Bare wires at 90 °C cross an open notch in a gripper's forearm, and fingers must be kept off them. Datum: the notch's rear edge, x forward, in mm.

A sliding carrier fills the front of the notch, from x 20.5 onward at rest. It moves 0.7 forward and 5.4 back, and the cover goes with it. Under the carrier a central web 2.4 wide runs forward, with a free groove on each side where the cover can be bonded to the underside, as far as x 31. The wires, 0.2 thick, run through these grooves, their centres 1.15 below that underside. From 3.55 below it the web also runs back, to x 12. Behind the carrier a spring passes over the cover, 2.05 above the level of that underside.

The side plates stand 11 apart. Behind the notch a fixed rest blocks the way at x −7.5. A rib 1.8 wide, its top 0.7 below the underside, supports the cover up to x 5.5. The notch must stay covered at every position. A fingertip may press with 30 N. Ten a year.

It has to be thin, insulating, unharmed by 90 °C and strong enough for the press, so I have it milled from 1.5 mm glass-epoxy (FR4). Only the part under the carrier is thinned to 0.5 mm, from above. That leaves 0.55 mm to the wires, 0.2 mm to the rib and 1 mm to the spring.

The sheet is 10.4 mm wide, 0.3 mm clear of each plate, and 29.5 mm long. Its rear end lies 1.5 mm behind the notch's edge at rest, so 0.8 mm stays covered when the carrier is fully forward. Fully back, it stops 0.6 mm short of the rest. In front a 2.6 mm slot forks it round the web, and two prongs, 7.5 mm long, give the bond its area. The step behind them butts on the carrier. The slot runs 0.7 mm further back, so that its corners, milled with a 1 mm cutter, clear the web.

A plain 0.5 mm sheet of phenolic laminate, held by its prongs alone, does not meet the 30 N press. Midway between rib and carrier, 30 N gives 3/16 × 30 × 15 = 84 N·mm at the prongs' roots, on 0.33 mm³. That is some 260 MPa, about twice what the laminate bears, and the sheet would touch the wires first.

So the cover is thicker, and rests on the web. I ask the carrier's designer to raise the web's rear part by 3.05 mm, which brings its top to 0.5 mm below the carrier's underside, and the cover is bonded to it too. Without the raised web the thin prongs would carry the press alone, so the cover must not be used on a carrier that lacks it. Fully back, the web still stops 1.1 mm short of the rib. Even without the rib's help, 30 N at the notch's edge gives at most 30 × 12.7 = 381 N·mm on the full width's 3.9 mm³, or 98 MPa. Glass-epoxy bears over 300. The cover then levers on the web's rear end and pushes up under the carrier with 381 / 8.5 = 45 N, which puts 12 MPa of shear on the 3.9 mm² of the prongs' roots. Pressed 3 mm off the middle, the cover also twists, by 30 × 3 × 12.7 / (4000 × 10.6) = 0.027 rad. Its edge then sinks 0.14 mm, and 0.2 mm more with the gap at the rib, of the 0.55 mm to the wires. Press the first one with 30 N, beside the rib too, before the gripper is used.

CAD program (CadQuery, mm):

```python
"""Wire shield. The notch's rear edge lies at x = -66 here, and the sheet's lower face on z = 0. The yoke is the sliding carrier."""

import cadquery as cq

PRINT_PLAY = 0.2  # in all, between the slot and the web
NOTCH_X = -66
YOKE_BACK = -42.5
YOKE_FOOT = 3
YOKE_W = 10.4
YOKE_WEB = 2.4
SHIELD_X, SHIELD_T = (NOTCH_X - 1.5, -38), 0.5  # bonded in the grooves under the yoke, the shield keeps fingers off the wires in the notch; its rear end never leaves the plates
STEP_X, COVER_T = YOKE_BACK - YOKE_FOOT, 1.5  # behind this step, which butts on the yoke, the shield is thicker than its prongs and rests on the yoke's raised web
CUTTER_R = 0.5


def block(xs, width, height):
    """A box between two x, standing on z = 0 and centred on the middle plane."""
    return cq.Workplane("XY", origin=(xs[0], 0, 0)).box(xs[1] - xs[0], width, height, centered=(False, True, False))


# the slot's round rear corners lie behind the web's step; its front end is open
slot_x = STEP_X - PRINT_PLAY - CUTTER_R
slot = (
    block((slot_x, SHIELD_X[1] + 1), YOKE_WEB + PRINT_PLAY, COVER_T)
    .edges("|Z and <X")
    .fillet(CUTTER_R)
)

# forked round the web of the yoke
shield = (
    block(SHIELD_X, YOKE_W, SHIELD_T)
    .union(block((SHIELD_X[0], STEP_X), YOKE_W, COVER_T))
    .cut(slot)
)

result = shield
```
